Grease leaves a carriage's underside and must enter the end port of the guide block beside it; this part joins the two. x 0 is the block's end face, measured away from it; z 0 the carriage's underside; y 0 the block's middle, with +y to the left as one looks toward the block.

- Carriage outlet: 3 mm hole at x 16.25, y -27. M4 threads at x 7.25 and 25.25, y -18.
- Block port: M6 at y 0, z -7.5, with a recess 8.5 across and 0.5 deep, then 6 mm of thread. The block's length varies a little.
- Available: banjo bolt M6 × 35, head 10 × 3.5, waist from 8.75 to 16.75 mm under the head; O-rings 4 × 1.5 and 6 × 1.
- Room: 33 mm along x; y ±33.5 between the walls that the carriage runs in; 15 mm down to a rail that lies within y ±11.5.
- Grease at 30 bar.
- It moves with the carriage; 3,000 a year.

Two sealed faces at right angles have to meet, on a block whose length varies. The connector is a plain bar of 6061-T6, 32.5 × 45 × 14.5 mm, sawn and milled. It stays 0.5 mm above the rail and 0.5 mm inside the carriage's end.

The banjo bolt draws it onto the block's port first. The M4 screws then pass through 5 mm holes, whose play takes up the block's tolerance.

Grease enters by a 3 mm hole from the top, turns into a 5 mm cross hole and reaches the bolt's waist. The cross hole is drilled from the +y side and tapped M6 for a plug, so every way is a straight drilling.

The inlet's recess is 1.2 mm deep for the 1.5 mm ring. At the bolt's head the gap is 0.8 mm for a 1 mm ring. On the port side 0.3 mm here and 0.5 in the block make the same 0.8. All three rings are squeezed by 20%.

The model, in FreeCAD:

```python
"""Grease connector. x from its outer face toward the block, z from the face on the carriage."""

import math
import FreeCAD as App
import Part
from FreeCAD import Vector

PITCH = {3: 0.5, 4: 0.7, 5: 0.8, 6: 1.0}  # ISO coarse threads
DRILL_POINT = 140
RAIL_Z = 12.5  # its seat
BLOCK_L = 82
BLOCK_TOP = RAIL_Z + 33
BLOCK_PORT_Z = 38
BLOCK_PORT_D = 8.5
BLOCK_PORT_SINK = 0.5
CARRIAGE_L = 148
GREASE_WAY = 3
CHANNEL_Y = -27
O_RING_SEAT_D = 6.9
O_RING_SEAT = 1.2
CONNECTOR_L, CONNECTOR_H = (CARRIAGE_L - BLOCK_L) / 2 - 0.5, 14.5
CONNECTOR_W, CONNECTOR_Y = 45, -9.5
CONNECTOR_PORT_Z, CONNECTOR_WAY_X = BLOCK_PORT_Z - BLOCK_TOP, CONNECTOR_L / 2
CONNECTOR_CROSS, CONNECTOR_PLUG_THREAD = CONNECTOR_Y + CONNECTOR_W / 2 - CHANNEL_Y + GREASE_WAY / 2, 7
CONNECTOR_SCREWS = [(CONNECTOR_WAY_X + way * 9, -18) for way in (-1, 1)]  # M4, up into the carriage
CONNECTOR_HOLE = 5
HOLLOW_HEAD = 3.5
HOLLOW_SINK_D = 10.5
HOLLOW_HOLE = 6.4
PORT_RING_GAP = 0.8
X, Y, Z = Vector(1, 0, 0), Vector(0, 1, 0), Vector(0, 0, 1)


def point_length(d):
    return d / 2 / math.tan(math.radians(DRILL_POINT / 2))


def drilled(d, depth, start, direction):
    """A blind hole from start along direction, with its drill point."""
    hole = Part.makeCylinder(d / 2, depth, start, direction)
    point = Part.makeCone(d / 2, 0, point_length(d), start + direction * depth, direction)
    return hole.fuse(point)


def tapped(size, thread, depth, start, direction):
    """A blind thread from start along direction, in its core hole."""
    core = drilled(size - PITCH[size], depth, start, direction)
    return core.fuse(Part.makeCylinder(size / 2, thread, start, direction))


connector = Part.makeBox(CONNECTOR_L, CONNECTOR_W, CONNECTOR_H,
                         Vector(0, CONNECTOR_Y - CONNECTOR_W / 2, -CONNECTOR_H))

# for the hollow screw and the ring under its head
port = Vector(0, 0, CONNECTOR_PORT_Z)
connector = connector.cut(Part.makeCylinder(HOLLOW_HOLE / 2, CONNECTOR_L, port, X))
connector = connector.cut(Part.makeCylinder(HOLLOW_SINK_D / 2, HOLLOW_HEAD, port, X))
connector = connector.cut(Part.makeCylinder(BLOCK_PORT_D / 2, HOLLOW_HEAD + PORT_RING_GAP, port, X))

# with the port's own recess, the seat of the other ring
connector = connector.cut(Part.makeCylinder(BLOCK_PORT_D / 2, PORT_RING_GAP - BLOCK_PORT_SINK,
                                            Vector(CONNECTOR_L, 0, CONNECTOR_PORT_Z), -X))

# cross hole, plugged
cross = Vector(CONNECTOR_WAY_X, CONNECTOR_Y + CONNECTOR_W / 2, CONNECTOR_PORT_Z)
connector = connector.cut(tapped(6, CONNECTOR_PLUG_THREAD, CONNECTOR_CROSS, cross, -Y))

# inlet
inlet = Vector(CONNECTOR_WAY_X, CHANNEL_Y, 0)
connector = connector.cut(drilled(GREASE_WAY, -CONNECTOR_PORT_Z, inlet, -Z))
connector = connector.cut(Part.makeCylinder(O_RING_SEAT_D / 2, O_RING_SEAT, inlet, -Z))

for x, y in CONNECTOR_SCREWS:
    connector = connector.cut(Part.makeCylinder(CONNECTOR_HOLE / 2, CONNECTOR_H, Vector(x, y, 0), -Z))

result = connector.removeSplitter()
Part.show(result)
```
